A crawler's track is kept tight by a coil spring, and each end of the spring needs a seat. With two tracks that makes four seats a machine, 1,200 a year.

The spring is 80 mm outside and 48 mm inside, of 16 mm wire. An M16 bolt runs along its axis and slides through the rear seat whenever the idler is pushed back. The rear seat rests on a flat plate with a 17 mm hole. The front one is backed only by an M16 nut, 24 mm across flats. The same piece should do for both ends.

Force is 6.8 kN as fitted and 12.1 kN with the idler fully back. The spring must not wander sideways onto the bolt. Grit and water get everywhere here.

The front seat is the hard case: the spring presses on a ring of 64 mm mean diameter while a small nut holds the middle. Cut across its diameter, the seat carries about 85 N m at 12.1 kN. An 8 mm flange alone takes that at 130 MPa in S235, and the spigot adds to it.

The flange is 78 mm across, under nearly the whole wire but inside the spring's outline. The spigot is 47 mm, which leaves 0.5 mm all round in the coil, and 8 mm long, half a wire's thickness. That centres the spring and keeps it off the bolt. The 16.5 mm bore lets the bolt slide.

All the surfaces are round about one axis, so it is turned from bar, with small chamfers on the outer edges. Zinc plating slows rust in the bore.

The part in CadQuery (millimetres):

```python
"""Spring washer."""

import cadquery as cq

SPRING_WASHER = 8

start = -SPRING_WASHER
outside = [(78, 0), (47, 8)]
inside = 16.5
edge = 0.5

(flange_d, flange_top), (boss_d, boss_top) = outside

result = (
    cq.Workplane("XY", origin=(0, 0, start))
    .circle(flange_d / 2)
    .extrude(flange_top - start)
    .faces(">Z")
    .edges()
    .chamfer(edge)
    .faces(">Z")
    .workplane()
    .circle(boss_d / 2)
    .extrude(boss_top - flange_top)
    .faces(">Z")
    .workplane()
    .hole(inside)
    .faces("<Z or >Z")
    .edges()
    .chamfer(edge)
)
```
